- Two joints in the head of an exhaust gas burner need the same seal: riser flange to purge ring, and purge ring to inlet cover. 200 a year, plus spares for each cleaning.
- All three discs are 228.6 mm across, with eight M14 bolts on a 190.5 mm circle.
- Lower joint: a spigot 113 mm across and 5 mm long stands down from the ring through the seal, into a recess 4.5 mm deep. It must not reach the recess's floor.
- Upper joint: the ring's mouth is 112.3 mm across. A nitrogen groove, open at the top, runs round it between diameters 132 and 148 mm. The seal must close the groove and part it from the mouth.
- The riser's wall further down may reach an estimated 430 °C. Hydrides, hydrogen and steam are inside, under slight suction.
- Faces are turned flat; the bolts are tightened by hand.

One pattern serves both joints, so nobody can mix them up. It is a full-face ring, 228.6 mm across, with eight 16.5 mm holes, and the bolts pass through it and keep it in place.

The bore is 114.3 mm. It passes the 113 mm spigot with 0.65 mm all round, and in the upper joint it leaves a land (132 − 114.3) / 2 = 8.85 mm wide between mouth and groove. If seal and ring shift opposite ways, each by the bolts' 1.25 mm of play, over 6 mm of land is still covered.

Flexible graphite stands the heat and the gases where rubber would burn, and it beds down under hand-tightened bolts. At 1.5 mm thick it keeps the spigot 1 mm off its recess's floor. The bolts squeeze it by about a fifth, and 0.7 mm is left.

I have it routed dry from sheet on a vacuum table. That suits 200 a year without a cutting die, and the soft sheet is held flat all over.

CAD program (build123d, mm):

```python
"""Flange gasket."""

from build123d import *

EDGE = 0.5
PIPE_D = 114.3
FLANGE_D, BOLT_CIRCLE, BOLTS = 228.6, 190.5, 8
GASKET_T = 1.5
BOLT_HOLE = 16.5  # coarse for M14, and passes a 5/8 in bolt
X = Vector(1, 0, 0)
UP = (Align.CENTER, Align.CENTER, Align.MIN)
CUT = Mode.SUBTRACT


def heading(angle):
    return X.rotate(Axis.Z, angle)


def circle_of(d, count, start):
    return [heading(start + 360 * k / count) * d / 2 for k in range(count)]


BOLT_HOLES = circle_of(BOLT_CIRCLE, BOLTS, 180 / BOLTS)


def rod(d, start, end, plane=Plane.XY, mode=Mode.ADD):
    """A cylinder along the plane's normal."""
    with Locations(plane.offset(min(start, end))):
        Cylinder(d / 2, abs(end - start), align=UP, mode=mode)


def bore(d, start, end, plane=Plane.XY):
    rod(d, start, end, plane, CUT)


def flange_disc(t, edge=EDGE):
    """A disc of the flange stack; its bolt holes straddle the centre lines."""
    with BuildPart() as disc:
        rod(FLANGE_D, 0, t)
        if edge:
            chamfer(disc.edges().filter_by(GeomType.CIRCLE), edge)
        with Locations(*BOLT_HOLES):
            Cylinder(BOLT_HOLE / 2, t, align=UP, mode=CUT)
    return disc.part


with BuildPart() as gasket:
    add(flange_disc(GASKET_T, 0))
    bore(PIPE_D, 0, GASKET_T)

result = gasket.part
```
